- Clamps a rubber sealing lip to the side wall of a suction hood that travels over a pool floor.
- Datum: the line through two M5 tapped holes, 38 mm apart, in a 5 mm steel wall. The floor is 30 mm below this line, the hood's roof 10 mm above it.
- The lip is 58 mm long and 3 mm thick. It reaches 7 mm above the line and 28 mm below.
- The lip must fold freely when the hood crosses a 12 mm step.
- Load: only the tug of the folding rubber. Surroundings: fresh water with grit.
- Needed: 80 a year.

Two screw heads alone would dimple the rubber and let its ends curl, so the strip has to spread their grip over the lip's full 58 mm. At the same time it must leave the lower part free to fold.

A width of 14 mm does both. It matches the lip's top edge, 7 mm above the screws, and ends 7 mm below them, so 21 mm of rubber hangs free. The strip's lower edge stays 23 mm above the floor, clear of a 12 mm step.

It is laser-cut from 2 mm stainless 316, which needs no coating in water. The two holes are 5.5 mm, 10 mm from the ends, and the corners have a 2 mm radius so that they do not cut the rubber.

CAD program (build123d, mm):

```python
"""Side lip strip."""

from build123d import *

CLEAR = {3: 3.4, 4: 4.5, 5: 5.5, 6: 6.6, 8: 9}
THIN_SHEET = 2
LIP_STRIP = 14
SIDE_LIP_LONG = 58
SIDE_LIP_SCREWS = (-19, 19)
long = SIDE_LIP_LONG
screws = SIDE_LIP_SCREWS
t = THIN_SHEET
drop = LIP_STRIP / 2

with BuildPart() as part:
    with BuildSketch(), Locations((0, LIP_STRIP / 2)):
        RectangleRounded(long, drop + LIP_STRIP / 2, 2, align=(Align.CENTER, Align.MAX))
    extrude(amount=t)
    with Locations([(x, 0) for x in screws]):
        Hole(CLEAR[5] / 2)

result = part.part
```
